Beneath the floor plate of a track, something solid must hold the bracket of the hydraulic cylinder that pushes a sliding operator's deck. Lengths run along the track from the cylinder's rear pin; the cylinder lies on the plus side.

- Two cross tubes, 60 high and flush with the floor plate's underside, face each other at −380 and +30.
- The floor plate is 3 thick, with its underside 80 above the concrete.
- The bracket stands on the floor plate. Its base is 120 wide, and its pin lies 72 above the plate.
- Four M12 screws come down at −72 and 0, 46 to either side of the middle, and reach 20 below the plate's underside.
- The cylinder has a 50 bore and works at up to 60 bar, in both directions.
- Ten a year are needed.

At 60 bar the cylinder pushes with 1,963 mm² × 6 N/mm² = 11.8 kN. The 3 mm floor can't hold M12 threads against that, so a plate under it takes them and leads the force into both cross tubes.

The pad is laser-cut from 25 mm S235 and tapped. It is 410 long, which fills the gap between the tubes, so it can be welded to both. The thickness gives the screws their full 20 of thread with 5 to spare.

The pin lies 87.5 above the pad's middle: 11.8 × 0.0875 = 1.03 kN m. About three quarters of this bends the pad at the screws at −72. There the two holes leave 116 of width, or 116 × 25² / 6 = 12,100 mm³, and the stress is about 64 N/mm².

The width of 140 leaves 24 from each hole's middle to the edge, twice the screw's diameter.

The part in OpenSCAD (millimetres):

```openscad
// Ram pad.

$fn = 96;

function row(count, pitch, middle = 0) =
    [for (i = [0 : count - 1]) middle + (i - (count - 1) / 2) * pitch];

TREAD = 3;
TRACK_L = 2700;
TRACK_TUBE_W = 40;
TRACK_TUBE_H = 60;
TRACK_FOOT_H = 20;
TRACK_TOP = TRACK_FOOT_H + TRACK_TUBE_H;
TRACK_CROSS_X = row(5, 450, TRACK_L / 2);
DECK_Z = 252;  // underside of the sliding deck
SLIDE_PIN_X = 850;
SLIDE_PIN_H = 72;
SLIDE_PIN_Z = TRACK_TOP + TREAD + SLIDE_PIN_H;
RAM_PAD_T = DECK_Z - SLIDE_PIN_Z - SLIDE_PIN_H;
RAM_BRACKET_HOLES = [for (u = [-72, 0], v = [-46, 46]) [u, v]];
RAM_BASE_W = 120;
eps = 0.1;

x = [TRACK_CROSS_X[0] + TRACK_TUBE_W / 2 - SLIDE_PIN_X,
     TRACK_CROSS_X[1] - TRACK_TUBE_W / 2 - SLIDE_PIN_X];

module pad() {
    width = RAM_BASE_W + 20;
    difference() {
        translate([x[0], -width / 2, -RAM_PAD_T])
            cube([x[1] - x[0], width, RAM_PAD_T]);
        for (place = RAM_BRACKET_HOLES)
            translate([place[0], place[1], -RAM_PAD_T - eps])
                cylinder(d = 12, h = RAM_PAD_T + 2 * eps);
    }
}

pad();
```
